The tray of a bait boat tips on a 6 mm stainless rod. Please design the support for the rod's starboard end. It sits inside the boat, against the hidden face of the ABS wall that the rod passes through, and no water may get in past it.

Use as datum the point where the rod's axis meets that hidden face. The rod ends 6.8 mm beyond it. The wall leans outward by 5° as it rises, and its hole for the rod is 6.5 mm. Other faces of the deck limit the room: the stern wall is 9 mm aft of the axis, and a sloping facet cuts the upper after corner at about 45°, 11.6 mm from the axis. Below, the wall's flat ends 12.3 mm under the axis, where it curves into a floor that climbs forward at 22°.

The rod turns 114° and back, slowly, a few dozen times a day, with up to 20 N across it. It is slid in from the far side. Yearly need: 300.

Water is the real problem here, not load. A through bearing would need a seal; a blind bore needs none, as long as the block is bonded all round to the wall. So I print a solid ABS block, which bonds well to ABS.

The bore is 6.3 mm, for a free fit on the 6 mm rod, and ends 0.5 mm beyond the rod's tip with 2 mm of material behind it. The rod bears along 6.8 mm: 20 N over 41 mm² is 0.5 MPa, easy for a slow, greased plastic bearing.

In side view the block is about 18 x 21 mm, which gives some 310 mm² of bond round the bore. It reaches 7.5 mm aft of the axis, short of the stern wall, and its upper after corner is cut off, because a square one would run into the sloping facet. Its foot rises forward, just clear of the curve into the floor. The bonded face follows the wall's 5° lean. The block is printed on its outer face, so the layers run round the bore and its mouth opens upward. Printed so, the leaning face comes out in steps one layer high, and water can weep between the layers. So the block is bonded with thickened ABS cement, which fills the steps, and its other outside faces are brushed with the same cement.

CAD program (CadQuery, mm):

```python
"""Bearing block. The rod's starboard end runs in its blind bore, which needs no seal.
Drawn in its place in the boat: x to starboard, y forward, z up. The brief's datum lies at (95.7, 22.5, 143.2)."""

from math import cos, radians, tan
import cadquery as cq

DECK_WALL = 1.9
FLANGE_Z = 112
STERN_IN = 9
STERN_DRAFT, WELL_DRAFT = 4.5, 5
EDGE_R = 4
WELL_HALF, WELL_LEVEL = 93.5, 140
ROD_Y = 22.5
ROD_Z = 143.2
BUSH_X = 93
BLOCK_SIDE, BLOCK_X, BLOCK_BORE = [(15, 132, 2), (33, 135, 2), (33, 153, 3), (20, 153, 2), (15, 149, 2)], 105, 6.3  # the starboard bearing
ROD_STARBOARD = BLOCK_X - 2.5
LOW, HIGH = 125, 160  # the stretch of the deck's walls around the block


def slope(angle):
    return tan(radians(angle))


def well_x(z):
    """The inner skin of the tray well's starboard wall."""
    return WELL_HALF + DECK_WALL / cos(radians(WELL_DRAFT)) + (z - WELL_LEVEL) * slope(WELL_DRAFT)


def stern_y(z):
    """The inner skin of the stern wall."""
    return STERN_IN + DECK_WALL / cos(radians(STERN_DRAFT)) + (z - FLANGE_Z) * slope(STERN_DRAFT)


# The room inside the deck, where the tray well's wall meets the stern
stern = (
    cq.Workplane("YZ")
    .polyline([(stern_y(LOW), LOW), (50, LOW), (50, HIGH), (stern_y(HIGH), HIGH)])
    .close()
    .extrude(120)
)
middle = (LOW + HIGH) / 2
deck = (
    cq.Workplane("XZ")
    .polyline([(well_x(LOW), LOW), (115, LOW), (115, HIGH), (well_x(HIGH), HIGH)])
    .close()
    .extrude(-60)
    .intersect(stern)
    .edges(cq.selectors.NearestToPointSelector((well_x(middle), stern_y(middle), middle)))
    .fillet(EDGE_R - DECK_WALL - 0.5)
)

# A block that lies against the tray well's wall
block = (
    cq.Workplane("YZ", origin=(BLOCK_X, 0, 0))
    .polyline([(y, z) for y, z, _ in BLOCK_SIDE])
    .close()
    .extrude(BUSH_X - 3 - BLOCK_X)
)
for y, z, r in BLOCK_SIDE:
    corner = ((BUSH_X - 3 + BLOCK_X) / 2, y, z)
    block = block.edges(cq.selectors.NearestToPointSelector(corner)).fillet(r)

bore = (
    cq.Workplane("YZ", origin=(BUSH_X - 4, ROD_Y, ROD_Z))
    .circle(BLOCK_BORE / 2)
    .extrude(ROD_STARBOARD + 0.5 - (BUSH_X - 4))
)

result = block.intersect(deck).cut(bore)
```
